On the hinge side of a cabinet door, a vertical and a horizontal tube, both 20 mm square with 17 mm bores, are joined at top and bottom by this piece. Each tube begins 10 mm from the joint's centre, and the outside should continue their square outline. The door's front face shows, while a soft gasket is glued across the rear face, so both must lie in plane with the tubes; the top and bottom places need the same piece, which swaps those two faces. The door's weight bends each joint by about 800 N·mm. It has to stay airtight between -20 and +70 °C. Annual quantity: 6,000.

Because the piece is turned over between top and bottom, either broad face may carry the gasket. Both are therefore flat and without draft; only the end face has 0.5 degrees.

It is injection-moulded in PA6-GF30. Two hollow legs at a right angle, 25 mm long and 16.4 mm square at the root, enter the tubes. Two crush ribs on each side of a leg measure 17.08 mm across and centre the 17 mm bore, and adhesive sealant fills the gap between them. The 800 N·mm gives less than 2 MPa at the root, so the leg length serves the bond and the door's squareness more than strength.

The upright leg's core goes 17.5 mm into the 20 mm cube and leaves a 2.5 mm floor. A 13 mm square recess in the outer side, 2 mm deep, thins that wall from 3.8 to 1.8 mm.

CAD program (CadQuery, mm):

```python
"""Square door corner."""

from math import radians, tan
import cadquery as cq

DRAFT = 0.5
TUBE = 20
WALL = 1.5
BORE = TUBE - 2 * WALL
RECESS, RECESS_DEPTH = 13, 2
LEG, LEG_LENGTH, LEG_BORE, CORE_FLOOR = 16.4, 25, 12.8, 2.5
RIB_ROOT, RIB_TIP, RIB_PITCH, RIB_LEAD, PRESS = 1.6, 1, 9, 2, 0.08  # crush ribs


def corner_leg():
    """A hollow leg on z = 0. Two crush ribs a side centre it in the tube, and adhesive between them carries the load"""
    ribs = (
        cq.Workplane("XY")
        .rect(RIB_ROOT, BORE + PRESS)
        .workplane(offset=LEG_LENGTH - RIB_LEAD)
        .rect(RIB_TIP, BORE + PRESS)
        .workplane(offset=RIB_LEAD)
        .rect(RIB_TIP, LEG - 1)
        .loft(ruled=True)
        .translate((RIB_PITCH / 2, 0, 0))
    )
    leg = cq.Workplane("XY").rect(LEG, LEG).extrude(LEG_LENGTH, taper=DRAFT)
    for angle in (0, 90, 180, 270):
        leg = leg.union(ribs.rotate((0, 0, 0), (0, 0, 1), angle))
    bore = (
        cq.Workplane("XY", origin=(0, 0, LEG_LENGTH))
        .rect(LEG_BORE, LEG_BORE)
        .extrude(-LEG_LENGTH, taper=DRAFT)
    )
    return leg.cut(bore)


# the cube, its plain underside drafted along y
corner = (
    cq.Workplane("YZ")
    .polyline([
        (-TUBE / 2, -TUBE / 2),
        (TUBE / 2, -TUBE / 2 + TUBE * tan(radians(DRAFT))),
        (TUBE / 2, TUBE / 2),
        (-TUBE / 2, TUBE / 2),
    ])
    .close()
    .extrude(TUBE / 2, both=True)
)

leg = corner_leg()
corner = corner.union(leg.rotate((0, 0, 0), (0, 1, 0), 90).translate((TUBE / 2, 0, 0)))
corner = corner.union(leg.translate((0, 0, TUBE / 2)))

# the upright leg's core goes on into the cube
side = LEG_BORE - 2 * LEG_LENGTH * tan(radians(DRAFT))
core = (
    cq.Workplane("XY", origin=(0, 0, TUBE / 2))
    .rect(side, side)
    .extrude(CORE_FLOOR - TUBE, taper=DRAFT)
)
corner = corner.cut(core)

recess = (
    cq.Workplane("YZ", origin=(-TUBE / 2, 0, 0))
    .placeSketch(cq.Sketch().rect(RECESS, RECESS).vertices().fillet(1))
    .extrude(RECESS_DEPTH, taper=4 * DRAFT)
)
result = corner.cut(recess)
```
